A robot's swivel motor stands beside the swivel axis. This gear takes its drive to the hollow input of a 36:1 reducer. Heights are from the input's top face.

- Input: 170 mm across, with a 110 mm socket 5 mm deep and six M8 threads on a 148 mm circle.
- Pinion: module 2.5, 26 teeth, 20° pressure angle, axis 197.5 mm away, teeth from −2 to 27 mm.
- Ball bearing 100 × 125 × 13 above, from 30 to 43 mm. It steadies the gear's upper end.
- A fixed sleeve, 80 mm outside, passes up the middle and must not be touched.
- Room: a 350 mm bore with its roof at 30 mm.
- Load: 11,000 N m peak at the swivel, so 306 N m here, at up to 570 rpm in grease.
- 200 a year.

The centre distance fixes the teeth: 2 × 197.5 / 2.5 − 26 = 132. They are 25 mm wide, so the pinion overlaps them by 2 mm at each side, and the roof stays 5 mm clear.

The tooth force is 306 / 0.165 = 1,855 N. With a form factor of 0.45 that is 66 MPa at the root. The flanks need hardness more than the roots need strength, so the gear is 16MnCr5: turned, hobbed and case-hardened, with spigot and bearing seat ground afterwards.

A 109.96 mm spigot, 4 mm long, centres it in the socket without touching the floor. Six M8 screws sit in counterbores 9 mm deep, which keeps their heads below the gear's face. Above the teeth, a 106 mm collar stops the bearing at 30 mm, and its seat is 100.02 mm for a light press. The 86 mm bore leaves 3 mm round the sleeve. Six 50 mm holes in the web take out 2.3 kg.

The part in build123d (millimetres):

```python
"""Centre gear."""

import math
from typing import NamedTuple
from build123d import *

class Turned(NamedTuple):
    """A round piece about Z: its outside and its bore as (diameter, z) from the bottom up, and the chamfer on its edges."""
    outside: list
    inside: list = []
    edge: float = 0.5


class Seat(NamedTuple):
    """Round machined steps in a face: from the diameter 'start' outward, each (diameter, level); stock stands up to 'top'."""
    at: Plane
    top: float
    start: float
    steps: list


class Flat(NamedTuple):
    """A machined rectangle with R10 corners; stock stands up to 'top'."""
    at: Plane
    width: float
    height: float
    top: float


class Holes(NamedTuple):
    """Holes into a face: 'drill', 'ream' or 'tap'; with a spot face or counterbore (diameter, height above the face)."""
    at: Plane
    spots: list
    d: float
    depth: float
    kind: str = "drill"
    sunk: tuple = ()
    through: bool = False


class Teeth(NamedTuple):
    module: float
    count: int
    low: float = 0
    high: float = 0

    @property
    def tip(self):
        return self.module * (self.count + 2)


def steps(z, *stages):
    """The corners of a stepped profile from z up, each stage a (diameter, z at its end)."""
    ends = [z, *(end for _, end in stages)]
    return [point for (d, end), start in zip(stages, ends) for point in ((d, start), (d, end))]


def polar(radius, angle):
    return (radius * math.cos(math.radians(angle)), radius * math.sin(math.radians(angle)))


def circle(count, diameter, start=None):
    """A bolt circle that straddles the X axis, unless its first angle is given."""
    first = 180 / count if start is None else start
    return [polar(diameter / 2, first + 360 * k / count) for k in range(count)]


def corners(x0, x1, y0, y1, r):
    """The four corner circles of a rounded rectangle."""
    return [(x0 + r, y0 + r, r), (x1 - r, y0 + r, r), (x1 - r, y1 - r, r), (x0 + r, y1 - r, r)]


def up(z, x=0, y=0):
    return Plane((x, y, z), (1, 0, 0), (0, 0, 1))


LEAD_IN = 0.8
FLAT_CORNER = 10
PRESS = 0.02
SLIP = 0.04
PITCH = {3: 0.5, 4: 0.7, 6: 1, 8: 1.25, 10: 1.5, 12: 1.75, 16: 2, 20: 2.5}
CLEARANCE = {3: 3.4, 4: 4.5, 6: 6.6, 8: 9, 10: 11, 12: 13.5, 16: 17.5, 20: 22}
COUNTERBORE = {6: 11, 8: 15, 10: 18, 12: 20, 16: 26, 20: 34}
PLUG_PITCH = 1
PLUG_LENGTH = 8
BACKLASH = 0.15
SWIVEL_GEAR = Teeth(2.5, 132, 0, 25)
SWIVEL_GEAR_Z, GEAR_ROOF = 356, 386
SWIVEL_GEAR_SCREWS = circle(6, 148)
CENTRE_GEAR = Turned(steps(-4, (110 - SLIP, 0), (SWIVEL_GEAR.tip, SWIVEL_GEAR.high), (106, GEAR_ROOF - SWIVEL_GEAR_Z), (100 + PRESS, GEAR_ROOF - SWIVEL_GEAR_Z + 13)), steps(-4, (86, GEAR_ROOF - SWIVEL_GEAR_Z + 13)))
CENTRE_GEAR_HOLES = [Holes(up(16), SWIVEL_GEAR_SCREWS, CLEARANCE[8], 16, sunk=(COUNTERBORE[8], 9), through=True),
                     Holes(up(SWIVEL_GEAR.high), circle(6, 240, 0), 50, SWIVEL_GEAR.high, through=True)]


def hull(circles, grow=0):
    """The outline round circles (x, y, radius), listed anticlockwise."""
    if len(circles) == 1:
        return Wire.make_circle(circles[0][2] + grow, up(0, *circles[0][:2]))
    pairs = list(zip(circles, circles[1:] + circles[:1]))
    ways = [math.atan2(b[1] - a[1], b[0] - a[0]) - math.acos((a[2] - b[2]) / math.dist(a[:2], b[:2])) for a, b in pairs]
    on = lambda c, way: Vector(c[0] + (c[2] + grow) * math.cos(way), c[1] + (c[2] + grow) * math.sin(way))
    edges = []
    for k, (a, b) in enumerate(pairs):
        sweep = (ways[k] - ways[k - 1]) % math.tau
        edges += [Edge.make_three_point_arc(on(a, ways[k - 1]), on(a, ways[k] - sweep / 2), on(a, ways[k])), Edge.make_line(on(a, ways[k]), on(b, ways[k]))]
    return Wire(edges)


def spun(points, at=Plane.XY):
    """A body of revolution about the plane's normal, through (radius, z) or (radius, z, blend radius)."""
    face = Face(Wire.make_polygon([(p[0], 0, p[1]) for p in points]))
    for r, z, blend in (p for p in points if len(p) > 2):
        face = face.fillet_2d(blend, [v for v in face.vertices() if math.dist((v.X, v.Z), (r, z)) < 1e-6])
    return Solid.revolve(at * face, 360, Axis(at.origin, at.z_dir))


def eased(points, edge):
    """Chamfers the outer square corners of an anticlockwise (radius, z) outline."""
    out = []
    for a, b, c in zip(points[-1:] + points, points, points[1:] + points[:1]):
        u, v = Vector(b[0] - a[0], b[1] - a[1]), Vector(c[0] - b[0], c[1] - b[1])
        if b[0] > 0 and len(b) == len(c) == 2 and min(u.length, v.length) > 1.4 * edge and u.normalized().cross(v.normalized()).Z > 0.999:
            size = min(edge, 0.4 * u.length, 0.4 * v.length)
            out += [(b[0] + w.X, b[1] + w.Y) for w in (u.normalized() * -size, v.normalized() * size)]
        else:
            out.append(b)
    return out


def contour(piece):
    """The half section of a turned piece as (radius, z), with a third number where an arc ends there."""
    inside = piece.inside or [(0, piece.outside[0][1]), (0, piece.outside[-1][1])]
    points = [(p[0] / 2, *p[1:]) for p in [*piece.outside, *inside[::-1]]]
    points = [b for a, b in zip(points[-1:] + points, points) if a[:2] != b[:2]]
    return eased(points, piece.edge)


def half_section(piece):
    points = contour(piece)
    edges = []
    for a, b in zip(points[-1:] + points, points):
        start, end = Vector(a[0], 0, a[1]), Vector(b[0], 0, b[1])
        if len(b) > 2:
            chord = end - start
            rise = b[2] - math.sqrt(b[2] ** 2 - chord.length ** 2 / 4)
            edges.append(Edge.make_three_point_arc(start, start + chord / 2 + Vector(chord.Z, 0, -chord.X).normalized() * rise, end))
        else:
            edges.append(Edge.make_line(start, end))
    return Face(Wire(edges))


def lead_ins(seat):
    """The edges of a seat that are chamfered: (radius, level, 1 on a bore or -1 on a spigot)."""
    widths = [(b[0] - a) / 2 for a, b in zip([seat.start] + [d for d, _ in seat.steps], seat.steps)]
    return [(a[0] / 2, max(a[1], b[1]), 1 if b[1] > a[1] else -1) for k, (a, b) in enumerate(zip(seat.steps, seat.steps[1:]))
            if abs(a[1] - b[1]) >= 5 and widths[k + (b[1] > a[1])] >= 3 and max(a[1], b[1]) >= -60]


def seat_cutter(seat):
    points, inner = [], seat.start / 2
    for d, level in seat.steps:
        points += [(inner, level), (d / 2, level)]
        inner = d / 2
    for r, level, side in lead_ins(seat):
        k = points.index((r, level))
        points[k:k + 1] = [(r, level - LEAD_IN), (r + side * LEAD_IN, level)][::side]
    above = max(seat.top, points[-1][1]) + 0.5
    return spun([*points, (inner, above), (seat.start / 2, above)], seat.at)


def thread_pitch(holes):
    return PLUG_PITCH if holes.kind == "port" else PITCH[holes.d]


def thread_depth(holes):
    return min(holes.depth, PLUG_LENGTH + 4) if holes.kind == "port" else holes.depth


def drilled(holes):
    """The diameter that is drilled, and how deep it is whole."""
    if holes.kind in ("tap", "port"):
        pitch = thread_pitch(holes)
        return round(holes.d - pitch - 0.01, 1), holes.depth + (1 if holes.through else 2.5 * pitch)
    if holes.kind == "ream":
        return holes.d - 0.25, holes.depth + (1 if holes.through else 1)
    return holes.d, holes.depth + holes.through


def hole_cutters(holes):
    d, depth = drilled(holes)
    whole = thread_depth(holes) + (holes.through and thread_depth(holes) == holes.depth) if holes.kind in ("tap", "port") else holes.depth + holes.through
    points = [(0, -depth), (d / 2, -depth), (d / 2, -whole), (holes.d / 2, -whole), (holes.d / 2, 0)]
    points += [(holes.sunk[0] / 2, 0), (holes.sunk[0] / 2, holes.sunk[1] + 0.5), (0, holes.sunk[1] + 0.5)] if holes.sunk else [(holes.d / 2, 0.5), (0, 0.5)]
    points = [b for a, b in zip(points[-1:] + points, points) if a != b]
    return [spun(points, Plane(holes.at.from_local_coords((x, y, 0)), holes.at.x_dir, holes.at.z_dir)) for x, y in holes.spots]


def listed(cuts):
    groups = cuts.values() if isinstance(cuts, dict) else cuts
    return [cut for group in groups for cut in (group if isinstance(group, list) else [group])]


def machine(cuts):
    """Takes faces and seats, then holes, off the piece that is being built."""
    for cut in listed(cuts):
        if isinstance(cut, Seat):
            add(seat_cutter(cut), mode=Mode.SUBTRACT)
        elif isinstance(cut, Flat):
            outline = hull(corners(-cut.width / 2, cut.width / 2, -cut.height / 2, cut.height / 2, FLAT_CORNER))
            extrude(cut.at * Face(outline), cut.top + 0.5, cut.at.z_dir, mode=Mode.SUBTRACT)
    holes = [cutter for cut in listed(cuts) if isinstance(cut, Holes) for cutter in hole_cutters(cut)]
    if holes:
        add(holes, mode=Mode.SUBTRACT)


def half_tooth(radius, module, count, backlash):
    """Half the angle that a 20 degree involute tooth takes up at a radius."""
    pitch, involute = module * count / 2, lambda a: math.tan(a) - a
    base = pitch * math.cos(math.radians(20))
    return (math.pi * module / 2 - backlash) / (2 * pitch) + involute(math.radians(20)) - involute(math.acos(min(base / radius, 1)))


def cut_teeth(teeth):
    """Spur teeth, the first one on +X."""
    pitch = teeth.module * teeth.count / 2
    root, over = pitch - 1.25 * teeth.module, pitch + 1.1 * teeth.module
    radii = [root, pitch - 0.6 * teeth.module, pitch, pitch + 0.55 * teeth.module, over]
    gap = [(r, 180 / teeth.count - math.degrees(half_tooth(r, teeth.module, teeth.count, BACKLASH))) for r in radii]
    faces = []
    for k in range(teeth.count):
        middle = (k + 0.5) * 360 / teeth.count
        a, b = ([Vector(*polar(r, middle + side * half), teeth.low - 0.5) for r, half in gap] for side in (-1, 1))
        faces.append(Face(Wire([Edge.make_three_point_arc(*a[:3]), Edge.make_three_point_arc(*a[2:]), Edge.make_line(a[-1], b[-1]),
                                Edge.make_three_point_arc(*b[:1:-1]), Edge.make_three_point_arc(*b[2::-1]), Edge.make_line(b[0], a[0])])))
    extrude(faces, teeth.high - teeth.low + 1, (0, 0, 1), mode=Mode.SUBTRACT)


with BuildPart() as gear:
    revolve(half_section(CENTRE_GEAR), Axis.Z)
    cut_teeth(SWIVEL_GEAR)
    machine(CENTRE_GEAR_HOLES)

result = gear.part
```
